We need 400 a year of the panel that closes each end of a bench instrument's rear case, two per instrument, in a room with warm vapour and occasional splashes. Taking y from the inner face of the case's front, z from the base and x inward from the panel's outer face, it fits under a top at z 209 and meets a rear panel at y 177, which is held by M4 screws at x 8.5, z 44.5 and 164.5; the top has a rear lip that hangs 14 mm below its underside. A hand must reach a hose clip at x 20, y 17, at z 30 on one end of the case and z 178 on the other, past a removable cover held by M4 screws at y 16 and 92, z 9 and 200.

Nothing loads this panel beyond its cover and handling, so 1 mm DC01 steel is enough. It is laser cut, brushed round its opening, folded once, welded into the case and powder coated with it.

The opening is 96 × 173 mm with 10 mm corners. It spans both hose clips in height and leaves a rim for the cover's four clinch nuts. Left as the laser cuts them, its edges could hurt the hand that reaches through, so they are broken 0.3 mm all round, on both faces, with a brush while the sheet is still flat. The program draws them square and notes the break beside the opening's size. The rear edge folds inward into a 15 mm lip with two more clinch nuts for the rear panel. That lip is 174 mm long on a 209 mm wall: it stops 17.5 mm short at each end and so clears the lip of the case top.

All holes and the lip are symmetrical about mid-height. The panel can be turned over to serve the other end, so one program and one stock item cover both. The front corners are rounded 1.5 mm to sit in the case's folded corner.

CAD program (OpenSCAD, mm):

```openscad
/*
Case end. Its outer face is x = 0; it serves both ends, turned over.

Here x runs outward, y = 113 is the inner face of the case's front, and z = 0 is mid-height, 104.5 above the base.
*/

$fn = 96;
eps = 0.01;

function grid(xs, ys) = [for (x = xs, y = ys) [x, y]];

CLINCH_HOLE = 5.4; // M4 clinch nuts
SKIN_T = 1;
BASE_H = 30;
BASE_Z = 40;
REAR = 290;
BASE_TOP = BASE_Z + BASE_H;
DECK_TOP = 280;
CASE_W = 900;
CASE_FRONT = 112;
CASE_LIP = 15;
CASE_H = DECK_TOP - BASE_TOP;
END_H = CASE_H - SKIN_T;
END_LIP_H = 174;
END_NUT_PITCH = 120;
END_Z = BASE_TOP + END_H / 2;
END_OPENING_Y = 167;
END_OPENING = [96, 173]; // a hand reaches through: its edges, drawn square, are broken 0.3 on both faces by brush before folding
END_COVER_SCREWS = grid([-38, 38], [-95.5, 95.5]);
PANEL_END_SCREWS = grid([8.5 - CASE_W / 2, CASE_W / 2 - 8.5], [END_Z - END_NUT_PITCH / 2, END_Z + END_NUT_PITCH / 2]);

t = SKIN_T;
y1 = REAR - 2 * t;

// A hole that runs from the origin along -z.
module drill(d, depth) {
    translate([0, 0, -depth - eps])
        cylinder(d = d, h = depth + 2 * eps);
}

module rounded_rectangle(size, r) {
    offset(r = r)
        square([size[0] - 2 * r, size[1] - 2 * r], center = true);
}

// The wall's outline, with y along x and z along y.
module wall() {
    r = 1.5 * t;
    difference() {
        hull() {
            for (side = [-1, 1])
                translate([CASE_FRONT + t + r, side * (END_H / 2 - r)])
                    circle(r);
            translate([y1 - t, -END_H / 2])
                square([t, END_H]);
        }
        translate([END_OPENING_Y, 0])
            rounded_rectangle(END_OPENING, 10);
    }
}

// A bend and its leg on the wall's rear edge; the section runs on into the wall by t.
module flange(r, leg, length) {
    steps = $fn / 4;
    centre = [-t - r, y1];
    outer = [for (i = [0:steps]) centre + (r + t) * [cos(90 * i / steps), sin(90 * i / steps)]];
    inner = [for (i = [steps:-1:0]) centre + r * [cos(90 * i / steps), sin(90 * i / steps)]];
    linear_extrude(length, center = true)
        polygon(concat(
            [[-t, y1 - t], [0, y1 - t]],
            outer,
            [centre + [-leg, r + t], centre + [-leg, r]],
            inner
        ));
}

difference() {
    union() {
        translate([-t, 0, 0])
            rotate([90, 0, 90])
                linear_extrude(t)
                    wall();
        flange(t, CASE_LIP - 2 * t, END_LIP_H);
    }
    for (p = END_COVER_SCREWS)
        translate([0, END_OPENING_Y + p[0], p[1]])
            rotate([0, 90, 0])
                drill(CLINCH_HOLE, t);
    for (p = PANEL_END_SCREWS)
        if (p[0] > 0)
            translate([p[0] - CASE_W / 2, REAR, p[1] - END_Z])
                rotate([-90, 0, 0])
                    drill(CLINCH_HOLE, t);
}
```
